A 90 kg robot rocks onto its two front casters when pushed, 440 N on each, and this part joins them to the chassis. Its datum is the middle of a riser's top, 110 mm above the floor, 50 mm long by 160 mm wide, with M8 bolts coming up 55 mm either side. Casters with 60 mm square plates and M6 holes on a 46 mm square hang 165 mm either side, with 22 mm trail; deck pillars of 22 mm stand at 105 mm, and a sensor bracket with M4 holes 10 mm behind, at 18 mm. The front skirt rests about 60 mm ahead at 100 mm either side, and is screwed from the right at 6 mm ahead, 243 mm out. A side skirt hooks on a 5 mm pin facing rearward, 122 mm behind and about 221 mm to the right; a drive wheel begins 139 mm behind. We build 350 a year.

All these fixings lie at one height, so a single flat plate can carry them. It is laser-cut from 8 mm S235, with no welding or bending.

The main strip is 66 mm wide. A caster turned sideways pushes up with its 440 N and lifts the plate off the riser's end, so that the M8 bolt holds it, 132 mm away: 58 N m on a 66 × 8 section less the 8 mm hole, or 94 MPa. S235 yields at 235 MPa, 2.5 times as much. The thickness is also what the threads need. M8 and M6 are tapped straight into the plate, so no nuts have to be held above it, while the pillars get 6.6 mm clearance holes.

Two 28 mm lugs reach 68 mm ahead to bear the front skirt. On the right an arm 47 mm wide runs back and stops 17 mm short of the wheel. Its end takes a 5 mm hole for the pin, and the outer edge a blind M4 thread; both fit within the 8 mm edge.

The model, in CadQuery:

```python
"""Caster frame. The middle of the riser's top lies at x = -202, y = 0, z = 0; forward is -x, right is +y.

Heights among the constants, such as FRAME_Z, count from 15 mm above the floor.
"""

import math
import cadquery as cq

WALL = 3  # thermoformed covers
BOND = 0.1  # adhesive line
NOSE = 300  # from the origin to the front end, at the light band
TAPER = 1.5  # the flanks close in from the rear seam, degrees
RUN_OUT = 520  # the forming tool runs on to here
HALF = 255  # half the width at the rear seam
SEAM_X, FRONT_SEAM_X = 171, -232
SKIRT_LINE = [(24, 2), (12, 16), (0, 38), (-6, 68), (-6, 105), (-2.5, 170), (2, 224), (3.5, 240)]  # inset, z
DOWEL = (5, 14)
FRAME_Z = (95, 103)
CASTER = (-202, 165)
CASTER_HOLES = 46
RISER_BOLT_Y = 55
PILLARS = [(-202, -105), (-202, 105)]
LIDAR_FOOT = [(-192, -18), (-192, 18)]
CLIP_WIDE = 24
CLIP_REACH = 40
CLIP_LEAN = 2
CLIP_DATUM = 10
SIDE_SKIRT_X, FRAME_MID, FRAME_EDGE = -80, sum(FRAME_Z) / 2, 243  # the frame's edges that take the side and front skirts
TAB_REACH = 24
PIN_DEEP = 8


def sin(angle):
    return math.sin(math.radians(angle))


def cos(angle):
    return math.cos(math.radians(angle))


def tan(angle):
    return math.tan(math.radians(angle))


def grid(centre, wide, high):
    """The four corners of a hole pattern."""
    return [(centre[0] + i * wide / 2, centre[1] + k * high / 2) for i in (-1, 1) for k in (-1, 1)]


def flank_y(x, half=HALF):
    return half + (x - SEAM_X) * tan(TAPER)


def stations(line, wall, count):
    """Points along a smooth line, moved inward by wall."""
    curve = cq.Edge.makeSpline([cq.Vector(*p) for p in line])
    spots = [(curve.positionAt(k / (count - 1)), curve.tangentAt(k / (count - 1))) for k in range(count)]
    return [(p.x + wall * t.y, p.y - wall * t.x) for p, t in spots]


def skirt_body(wall):
    """The skirt's tapering flanks, with a plain front end."""
    sections = []
    for inset, z in stations(SKIRT_LINE, wall, 9):
        x, half = inset - NOSE, HALF - inset
        y, wide = flank_y(x, half), flank_y(RUN_OUT, half)
        corners = [(x, -y, z), (RUN_OUT, -wide, z), (RUN_OUT, wide, z), (x, y, z)]
        sections.append(cq.Wire.makePolygon([cq.Vector(*c) for c in corners], close=True))
    return cq.Solid.makeLoft(sections)


def on_skin(body, x, z, reach):
    """How far out a clip sits against the right flank, taken at the tightest of three heights."""
    spots = []
    for rise, back in reach:
        line = cq.Edge.makeLine(cq.Vector(x, 0, z + rise), cq.Vector(x, 2 * HALF, z + rise))
        spots.append(max(v.Y for v in line.intersect(body).Vertices()) + back - BOND)
    return min(spots)


def side_skirt_pin_y():
    """Where the side skirt's pin enters the frame."""
    reach = CLIP_REACH - CLIP_DATUM
    edges = [(s * CLIP_WIDE / 2, (s * CLIP_WIDE / 2 + 4) * tan(CLIP_LEAN)) for s in (-1, 0, 1)]
    return on_skin(skirt_body(WALL), SIDE_SKIRT_X, FRAME_MID + reach * sin(CLIP_LEAN), edges) - reach * cos(CLIP_LEAN)


CASTER_SCREWS = [p for s in (-1, 1) for p in grid((CASTER[0], s * CASTER[1]), CASTER_HOLES, CASTER_HOLES)]
RISER_BOLTS = [(CASTER[0], s * RISER_BOLT_Y) for s in (-1, 1)]

thick = FRAME_Z[1] - FRAME_Z[0]
x0, x1, tail = CASTER[0] - 33, CASTER[0] + 33, SIDE_SKIRT_X


def lug(y):
    return [(x0, y - 14), (-270, y - 14), (-270, y + 14), (x0, y + 14)]


front_corner = cq.Vector(x0, FRAME_EDGE, thick / 2)
frame = (
    cq.Workplane("XY")
    .polyline([(x1, -199), (x0, -199), *lug(-100), *lug(100), (x0, FRAME_EDGE), (tail, FRAME_EDGE), (tail, 196), (x1, 196)])
    .close()
    .extrude(thick)
    .edges("|Z")
    .filter(lambda e: (e.Center() - front_corner).Length > 1)
    .fillet(5)
    .edges("|Z")
    .edges(cq.selectors.NearestToPointSelector(front_corner.toTuple()))
    .fillet(16)
)

# the holes of all that stands on the plate or hangs under it
for points, d in ((RISER_BOLTS, 8), (CASTER_SCREWS, 6), (PILLARS, 6.6), (LIDAR_FOOT, 4)):
    frame = frame.cut(cq.Workplane("XY").pushPoints(points).circle(d / 2).extrude(thick))

# a blind M4 hole in the front skirt's edge
tap = cq.Workplane("XZ", origin=(FRONT_SEAM_X + TAB_REACH, FRAME_EDGE, thick / 2))
frame = frame.cut(tap.circle(4 / 2).extrude(10)).cut(tap.circle(3.3 / 2).extrude(12))

# the side skirt's pin
pin = cq.Workplane("YZ", origin=(tail, side_skirt_pin_y(), thick / 2)).circle(DOWEL[0] / 2).extrude(-PIN_DEEP - 2)
frame = frame.cut(pin)

result = frame
```
